A round position sensor, 10 mm across, sits in a ring inside a small plastic servo and must be held down against its seat for life, through vibration and heat. Its flat back faces the fitter. On either side, 6.8 mm from the sensor's axis, a plastic boss takes a 1.8 mm screw with a 3.4 mm head; the bosses end 0.1 mm below the sensor's back. A case wall stands 8.8 mm from the axis beyond one boss, and solder lugs rise 5.8 mm out at right angles to that line. Fitting the mating gear pushes the sensor outward with about 8 N. We need 30,000 a year.

The bosses end 0.1 mm low, so a flat strip across the sensor's back bends as the screws go home and stays under load. No formed bends are needed.

Spring steel 0.5 mm thick and 4.4 mm wide gives about 48 N at each screw for that 0.1 mm, taking the strip as resting on the sensor's edges with 1.8 mm of overhang. That is far above the 8 N push. The bending stress is 48 × 1.8 / 0.18 = 480 MPa, which hard 301 bears without setting; soft sheet would take a set at less than half the load, about 20 N at each screw, and have less spring left to follow the plastic as it creeps.

The strap is 17.2 mm long, so each 3.4 mm screw head lies fully on metal and the end still clears the wall. The holes are 2.0 mm on 13.6 mm. Its width keeps it well away from the lugs.

A strip die pierces both holes first, then blanks the outline located by them.

CAD program (FreeCAD, mm):

```python
"""Potentiometer strap. Lies across the potentiometer's back, with a screw on each side."""

import FreeCAD as App
import Part
from FreeCAD import Vector

STRAP_W, STRAP_L, STRAP_T, STRAP_R = 4.4, 17.2, 0.5, 1.0
STRAP_HOLES = 13.6
STRAP_HOLE_D = 2.0


def strap_places(y=0.0):
    return [(0, y + side * STRAP_HOLES / 2) for side in (-1, 1)]


strap = Part.makeBox(STRAP_W, STRAP_L, STRAP_T, Vector(-STRAP_W / 2, -STRAP_L / 2, 0))
corners = [e for e in strap.Edges if abs(e.CenterOfMass.z - STRAP_T / 2) < 1e-6]
strap = strap.makeFillet(STRAP_R, corners)
for x, y in strap_places():
    strap = strap.cut(Part.makeCylinder(STRAP_HOLE_D / 2, STRAP_T + 2, Vector(x, y, -1)))

result = strap
Part.show(result)
```
